- Four of these tie the long rails of an eight-wheeled vehicle's frame together; 160 a year.
- Measured from the middle plane, each passes through two inner rails (webs from 215 to 220 mm) and ends against two outer rails, whose inner faces are at 405.5 mm.
- Wheel loads push each inner rail down by 3.8 kN against the outer one.
- At two of the four places it lies between the runs of a chain, which leave 299 to 379 mm above the ground free.
- The rearmost one also carries a small bilge pump, on two M6 screws from above, 48 mm each side of the middle.
- The inside of the hull can be wet.

Bending decides this part: 3.8 kN at 188 mm from the outer rail makes 714 N m, which then stays constant between the inner rails. A rectangular tube of 30 × 60 × 3 mm, on edge, takes it with about 100 MPa. At 60 mm high it still fits the 80 mm between the chain's runs.

It is plain S355 tube, sawn to 811 mm and welded to all four rails. The length is the distance between the outer rails' inner faces, so the member also sets the frame's width.

Two 10.2 mm holes in the upper wall take round weld nuts for the pump. They raise the stress there to about 120 MPa, which is harmless. Only one member in four needs them, but drilling all four keeps a single part, and nobody can weld the wrong one in at the rear. Left open, though, the six spare holes would let water into tubes that the outer rails close at both ends, where it can't drain and rusts them from inside. So each spare hole is shut with a rubber plug for a 10.2 mm hole in a 3 mm wall, once the frame is painted and the tubes are dry.

CAD program (CadQuery, mm):

```python
"""Cross member."""

import cadquery as cq

SIDES = (-1, 1)
HULL_WALL = 6.5
WELL_Y = 425
WELD_NUT_D = {6: 10, 8: 14}
WELD_NUT_PLAY = 0.2
OUTER_T = 8
GASKET_T = 5
OUTER_Y = WELL_Y - HULL_WALL - GASKET_T
TUBE, TUBE_WALL, TUBE_R = 30, 3, 4  # width, wall and outer corner radius
CROSS_H = 60
PUMP_SCREW_Y = 48


def box_tube(long, high=TUBE):
    """Along y, about its middle."""
    bore = (
        cq.Workplane("XY")
        .box(TUBE - 2 * TUBE_WALL, long, high - 2 * TUBE_WALL)
        .edges("|Y")
        .fillet(TUBE_R - TUBE_WALL)
    )
    return cq.Workplane("XY").box(TUBE, long, high).edges("|Y").fillet(TUBE_R).cut(bore)


CROSS_LENGTH = 2 * (OUTER_Y - OUTER_T)
PUMP_HOLES = [(0, side * PUMP_SCREW_Y) for side in SIDES]

member = (
    box_tube(CROSS_LENGTH, CROSS_H)
    .faces(">Z")
    .workplane(origin=(0, 0, CROSS_H / 2))
    .pushPoints(PUMP_HOLES)
    .hole(WELD_NUT_D[6] + WELD_NUT_PLAY, TUBE_WALL)  # rubber plugs shut them where no pump hangs
)

result = member
```
